The left outer wing of a tailless aircraft must slide onto the body, carry 10 N of lift and give yaw stability, since there is no fin elsewhere. In mm from centre line, nose and chord plane, it starts at x 166 with a section from y 147 to 372 and ends at x 475. A 6 mm carbon tube at y 264, z 3 reaches in to x 275, inside a 7.2 mm sleeve; a tongue 16 long, 37 wide and 7 thick enters at y 230.5. Two screwed fittings, 23 long, join it at y 182 and 286. A control flap hinges on a line that starts at y 328 and sweeps back 18.5°, and rises by 29°. Its servo, 23 × 22.5 × 11.5 mm, swings a 15 mm arm ±45° above the wing, 117 out along that line and 82 ahead of it. Staff unplug the servo by hand. We need 5,000 a year.

I mould wing and winglet as one solid piece of bead foam, so the tip has no joint to break. The winglet rises about 80 mm and leans out 22°; a 14 mm bend radius leads into it.

The sleeve is moulded in and spreads the tube's load. Since the tube ends at x 275, a slit for a 4 × 1 mm carbon strip runs from x 200 to 420 and bridges that step. The tongue's pocket has 0.15 mm of play.

Servo, lead and plug go in from below, which leaves the skin above them whole but for the arm's slot and a shallow relief at its front end. The slot is 27 mm long, against a sweep of 2 × 10.6 mm plus the arm's 4 mm tip. A pocket 36 mm wide gives two fingers room at the plug.

The face ahead of the flap leans forward 18°, as half of a V-groove that lets the flap rise. A boss underneath, at y 203 to 213, marks where to balance the aircraft.

The part in CadQuery (millimetres):

```python
"""Left panel."""

import math
import cadquery as cq

DRAFT = 2
GLUE = 0.1
UPPER = [(0, 0), (0.02, 0.33), (0.08, 0.66), (0.18, 0.9), (0.3, 0.97), (0.45, 0.85), (0.6, 0.62), (0.8, 0.21), (0.9, 0.08), (1, 0)]
LOWER = [(0, 0), (0.02, 0.42), (0.08, 0.8), (0.22, 1)]
FLAT_FROM, FLAT_TO = 0.6, 0.87
FLAT_DEPTH = 3
HALF_EDGE = 1.5  # half of the blunt trailing edge
ROOT_X, TIP_X = 166, 432
ROOT_STATION = (ROOT_X, 147, 372, 14.5, 8, FLAT_DEPTH)
BEND_RADIUS, CANT = 14, 68
BEND_STATIONS = [(0, 300.5, 466, 10.5, 6, FLAT_DEPTH), (17, 303, 467.5, 9.8, 5.7, 3), (34, 306, 469, 8.1, 5, 3), (51, 309, 471, 5.9, 4.2, 2.9), (CANT, 313, 473, 4.2, 3.5, 2.8)]
FIN_STATIONS = [(64, 390, 494, 2.8, 2.6, 2.3), (70, 399, 496, 2.6, 2.5, 2.2), (74, 409, 497, 2.4, 2.4, 2.2), (76, 424, 495, 1.8, 2, 2)]
WIRE_Y = 253.5
WIRE_WIDTH = 2.1
WIRE_ROOF = 1
BALANCE_MARK_AT, BALANCE_MARK_D, BALANCE_MARK_Z = (200, 208), 10, -9  # a boss under each panel, on which the aircraft is balanced
TONGUE_Y, TONGUE, TONGUE_Z = 230.5, (16, 37, 7), 3.5
TAB_X, TABS = ROOT_X + 5.6, [(182, 4.5), (286, 3)]  # y and the height of the face on which tab and socket meet
LUG = (11, 23, 6)
TANG = (16, 16, 2.4)
SPAR_Y = 264
SPAR_Z = 3
SPAR_LENGTH = 550
SLEEVE_D = 7.2
SLEEVE_PLUG = 5
PANEL_SLEEVE = SPAR_LENGTH // 2 + SLEEVE_PLUG + 0.5 - ROOT_X
STIFFENER, STIFFENER_ENDS = (1, 4), ((200, 295), (420, 392))
JOINT_PLUG_AT, PLUG_POCKET_X, PLUG_POCKET_WIDTH, PLUG_POCKET_ROOF = (222, 236.5, -2), (188, 223), 36, 5  # the servo's plug, and the room in which fingers draw the socket off it
SLIT_KNEE_X = 250
HINGE_Y, HINGE_SWEEP = 328, 18.5
HINGE_GAP, HINGE_BEVEL = 0.5, 18
ELEVON_X = (168.5, 424)
ELEVON_END_GAP = 2.5
LEAF = (11, 14, 0.8)
KNUCKLE_D = 2.4
HINGES_U = [28 + 75 * k for k in range(4)]
ARM_U = 117
SERVO_V = -82
SERVO_Z = 2
ARM_THICK = 1.6
ARM_HUB = 4.5
ARM_SLOT = (9, 27)
SERVO_CASE = (23, 11.5, 22.5)
SERVO_DOME = 4
SERVO_LUGS = (32.5, 2, 4.5)
SERVO_U = ARM_U - ARM_THICK / 2 + ARM_HUB + 0.3
SERVO_COVER, SERVO_COVER_RADIUS, SERVO_COVER_AT = (44, 45, 0.5), 3, (130.5, -85.5)
SERVO_UNDERSIDE = SERVO_Z - SERVO_CASE[1] / 2 - GLUE
ROD_JOG = 7
TOE_RELIEF_AT, TOE_RELIEF, TOE_RELIEF_FLOOR = (ARM_U - ROD_JOG / 2, SERVO_V - 14), (3, 5), 11  # takes the Z-bend's toe at full up elevon
SERVO_PLUG = (2.5, 7.6, 14)
SERVO_SOCKET_DEPTH = 6.5
FLOOR_PLAN = cq.Location((0, 0, 0))
ROOT_FACE = cq.Location(cq.Plane.named("YZ"))
HINGE = cq.Location((ROOT_X, HINGE_Y, 0), (0, 0, 1), HINGE_SWEEP)
HINGE_Z = KNUCKLE_D / 2 - FLAT_DEPTH


def slope(degrees):
    return math.tan(math.radians(degrees))


def on_hinge(u, v):
    """A point in hinge coordinates on the left wing."""
    return cq.Vector((HINGE * cq.Location((u, v, 0))).toTuple()[0])


def rounded(points, radius=0):
    """A flat outline through points, with round corners."""
    outline = cq.Wire.makePolygon(points, close=True)
    return outline.fillet2D(radius, outline.Vertices()) if radius else outline


def oblong(at, size, radius=0):
    return rounded([(at[0] + a * size[0] / 2, at[1] + b * size[1] / 2) for a, b in ((-1, -1), (1, -1), (1, 1), (-1, 1))], radius)


def strip(a, b, width):
    """A band of that width from a to b."""
    a, b = cq.Vector(a), cq.Vector(b)
    across = (b - a).normalized().cross(cq.Vector(0, 0, width / 2))
    return rounded([a + across, b + across, b - across, a - across])


def drafted(narrow, floor, mouth, draft=DRAFT, on=FLOOR_PLAN):
    """A pocket that has this outline at floor and widens toward mouth."""
    wide = narrow.offset2D(abs(mouth - floor) * slope(draft), "intersection")[0]
    return cq.Solid.makeLoft([
        narrow.moved(on * cq.Location((0, 0, floor))),
        wide.moved(on * cq.Location((0, 0, mouth))),
    ], True)


def aerofoil(x, lead, trail, top, belly, flat, z=0, cant=0):
    """The wing section at a station; cant leans it for the winglet."""
    chord, lean = trail - lead, slope(DRAFT)
    angle = math.radians(cant)

    def at(along, height):
        return (lead + along * chord, height)

    upper = [at(f, top * h + HALF_EDGE * f) for f, h in UPPER]
    lower = [*((f, -belly * h) for f, h in LOWER), (0.42, -0.42 * belly - 0.58 * flat), (FLAT_FROM, -flat)]
    heel = (trail - lean * 2 * HALF_EDGE, -HALF_EDGE)
    (x1, y1), (x2, y2) = upper[-2:]
    return (
        cq.Workplane(cq.Plane((x, 0, z), (0, 1, 0), (math.cos(angle), 0, math.sin(angle))))
        .spline(
            upper,
            tangents=[(lean * 2.4 * top, 2.4 * top), ((x2 - x1) * 19, (y2 - y1) * 19)],
            parameters=[math.sqrt(f) for f, _ in UPPER],
            scale=False,
        )
        .lineTo(*heel)
        .bezier([heel, at((1 + FLAT_TO) / 2, -flat), at(FLAT_TO, -flat)])
        .lineTo(*at(FLAT_FROM, -flat))
        .spline(
            [at(*p) for p in lower],
            tangents=[(lean * 3 * belly, -3 * belly), (1.55 * chord, 0)],
            parameters=[math.sqrt(f) for f, _ in lower],
            scale=False,
        )
        .wire()
        .val()
    )


def tip_section(angle, *sizes, run=0):
    sin, cos = math.sin(math.radians(angle)), math.cos(math.radians(angle))
    return aerofoil(TIP_X + BEND_RADIUS * sin + run * cos, *sizes, z=BEND_RADIUS * (1 - cos) + run * sin, cant=angle)


def tongue_pocket(play):
    """The pocket for the locating tongue on the left root face."""
    reach, length, thick = TONGUE
    front, back, end = TONGUE_Y - length / 2 - play, TONGUE_Y + length / 2 + play, ROOT_X + reach + play
    half = thick / 2 + play
    side = (
        cq.Workplane("XZ", origin=(0, TONGUE_Y + length, 0))
        .polyline([(ROOT_X - 3, TONGUE_Z - half), (end + 1, TONGUE_Z - half + 0.5), (end + 1, TONGUE_Z + half - 0.5), (ROOT_X - 3, TONGUE_Z + half)])
        .close()
        .extrude(2 * length)
    )
    return (
        cq.Workplane("XY", origin=(0, 0, TONGUE_Z - thick))
        .polyline([(ROOT_X - 2, front), (end, front + 1), (end, back - 1), (ROOT_X - 2, back)])
        .close()
        .extrude(2 * thick)
        .edges("|Z and >X")
        .fillet(5)
        .intersect(side)
    )


def tang_slot(y, z):
    """The slot for a tang that points outboard."""
    end = TAB_X + LUG[0] / 2 + TANG[0] + GLUE
    return drafted(oblong((y, z - TANG[2] / 2), (TANG[1] + GLUE, TANG[2] + GLUE)), end, ROOT_X - 1, 0.5, ROOT_FACE)


def sleeve_room():
    """The place of a sleeve, which stands in the mould and is moulded over."""
    return cq.Workplane("YZ", origin=(ROOT_X - 1, SPAR_Y, SPAR_Z)).circle(SLEEVE_D / 2).extrude(PANEL_SLEEVE + 1)


def elevon_room(inner, outer):
    """The elevon's room between two chordwise ends, with its half of the V-groove."""
    outlines = []
    for rise in (-1, 16):
        ends = (inner - rise * slope(DRAFT), outer + rise * slope(DRAFT))
        ahead = (HINGE_GAP + rise * slope(HINGE_BEVEL)) / math.cos(math.radians(HINGE_SWEEP))
        front = [(x, HINGE_Y + (x - ROOT_X) * slope(HINGE_SWEEP) - ahead, rise - FLAT_DEPTH) for x in ends]
        outlines.append([*front, *((x, y + 58 + rise, z) for x, y, z in front[::-1])])
    return cq.Solid.makeLoft([cq.Wire.makePolygon(points, close=True) for points in outlines], True)


def panel_skin():
    fin = [tip_section(CANT, *sizes, run=run) for run, *sizes in FIN_STATIONS]
    bend = [tip_section(*row) for row in BEND_STATIONS]
    mark_height = -FLAT_DEPTH - BALANCE_MARK_Z
    mark = cq.Solid.makeCone(
        BALANCE_MARK_D / 2,
        BALANCE_MARK_D / 2 + mark_height * slope(30),
        mark_height,
        cq.Vector(*BALANCE_MARK_AT, BALANCE_MARK_Z),
        cq.Vector(0, 0, 1),
    )
    return (
        cq.Workplane(obj=cq.Solid.makeLoft([aerofoil(*ROOT_STATION), bend[0]], True))
        .union(cq.Workplane(obj=cq.Solid.makeLoft(bend)))
        .union(cq.Workplane(obj=cq.Solid.makeLoft([bend[-1], fin[0]], True)))
        .union(cq.Workplane(obj=cq.Solid.makeLoft(fin)))
        .union(cq.Workplane(obj=mark))
    )


def panel_top_pockets():
    """The elevon's room, and the relief for the pushrod's toe at the front end of the arm's slot."""
    width, length = TOE_RELIEF
    depth = 15 - TOE_RELIEF_FLOOR
    spread = 2 * depth * slope(DRAFT)
    relief = (
        cq.Workplane(cq.Plane(HINGE * cq.Location((*TOE_RELIEF_AT, TOE_RELIEF_FLOOR))))
        .slot2D(length, width, 90)
        .workplane(offset=depth)
        .slot2D(length + spread, width + spread, 90)
        .loft(ruled=True)
    )
    return [elevon_room(ROOT_X - 5, ELEVON_X[1] + ELEVON_END_GAP), relief]


def hinge_seats():
    """Recesses in the underside for the hinges' leaves and knuckles, ahead of the hinge line."""
    width, length, thick = LEAF
    mouth, play = -FLAT_DEPTH - 1, 0.3
    return [seat for u in HINGES_U for seat in (
        drafted(oblong((u, 0.5 - length / 2), (width + play, length + 1 + 2 * play), 1), HINGE_Z + thick / 2, mouth, on=HINGE),
        drafted(oblong((u, 0), (width + 4 * play, KNUCKLE_D + 2 * play)), HINGE_Z + KNUCKLE_D / 2 + play, mouth - 0.2, on=HINGE))]


def plug_pocket(mouth):
    """Finger room on both sides of the wing joint's socket, the seat of the servo's plug, and a loose slot for the lead to the root."""
    (x, y, z), (inner, outer), (thick, width, length) = JOINT_PLUG_AT, PLUG_POCKET_X, SERVO_PLUG
    return [
        drafted(oblong(((inner + outer) / 2, y), (outer - inner, PLUG_POCKET_WIDTH), 3), PLUG_POCKET_ROOF, mouth),
        drafted(strip((outer - 1, y), (x + length - SERVO_SOCKET_DEPTH + GLUE, y), width + GLUE), z + thick / 2, mouth, 1),
        drafted(strip((ROOT_X - 1, WIRE_Y), (inner + 6, WIRE_Y - 1.5), 2 * WIRE_WIDTH), z + thick / 2 + 0.3, mouth, 1),
    ]


def panel_bottom_pockets():
    """Servo pocket with its cover's rebate and the arm's slot, wire slit, plug pocket, stiffener's slit, hinge seats."""
    mouth, (length, thick, height) = -12, SERVO_CASE
    roof, case_v, case_u = SERVO_Z + thick / 2 + GLUE, SERVO_V + thick / 2 - length / 2, SERVO_U + SERVO_DOME
    lead = on_hinge(case_u + height - 3, case_v - length / 2)
    turn = on_hinge(case_u + height - 3, case_v - length / 2 - 14)
    plug_x, plug_y, _ = JOINT_PLUG_AT
    return [
        drafted(oblong(SERVO_COVER_AT, (SERVO_COVER[0] + 0.4, SERVO_COVER[1] + 0.4), SERVO_COVER_RADIUS), SERVO_UNDERSIDE, mouth, on=HINGE),
        drafted(oblong((case_u + height / 2, case_v), (height + 2 * GLUE, length + 2 * GLUE)), roof, mouth, 1, HINGE),
        drafted(oblong((case_u + SERVO_LUGS[2] + SERVO_LUGS[1] / 2, case_v), (SERVO_LUGS[1] + 2 * GLUE, SERVO_LUGS[0] + 2 * GLUE)), roof, mouth, 1, HINGE),
        drafted(oblong((SERVO_U + 2, SERVO_V - 2), (6, thick + 6)), roof, mouth, 1, HINGE),
        drafted(oblong((ARM_U, SERVO_V + 0.5), ARM_SLOT), 14, mouth, 1, HINGE),
        drafted(strip((plug_x + 1, plug_y), (SLIT_KNEE_X + 1, plug_y), WIRE_WIDTH), WIRE_ROOF - 1, mouth, 0.5),
        drafted(strip((SLIT_KNEE_X - 1, plug_y - 0.3), (turn.x + 1, turn.y + 0.4), WIRE_WIDTH + 0.5), WIRE_ROOF - 1.2, mouth, 0.5),
        drafted(rounded([(lead.x + 2, lead.y + 2), (lead.x - 5, lead.y), (turn.x - 9, turn.y - 3), (turn.x + 2, turn.y)]), WIRE_ROOF + 2, mouth, 1),
        *plug_pocket(mouth),
        drafted(strip(*STIFFENER_ENDS, STIFFENER[0] + GLUE), STIFFENER[1] - FLAT_DEPTH, -FLAT_DEPTH - 1, 0.5),
        *hinge_seats(),
    ]


def panel_root_pockets():
    """The tongue's pocket, and a notch and a tang slot for each socket."""
    notches = [drafted(oblong((y, 3), (LUG[1] + 0.4, 28)), TAB_X + LUG[0] / 2 + GLUE, ROOT_X - 1, 1, ROOT_FACE) for y, _ in TABS]
    return [tongue_pocket(0.15), *notches, *(tang_slot(y, z) for y, z in TABS)]


def make_left_panel():
    part = panel_skin()
    for pocket in (*panel_top_pockets(), *panel_bottom_pockets(), *panel_root_pockets(), sleeve_room()):
        part = part.cut(pocket)
    return part


result = make_left_panel()
```
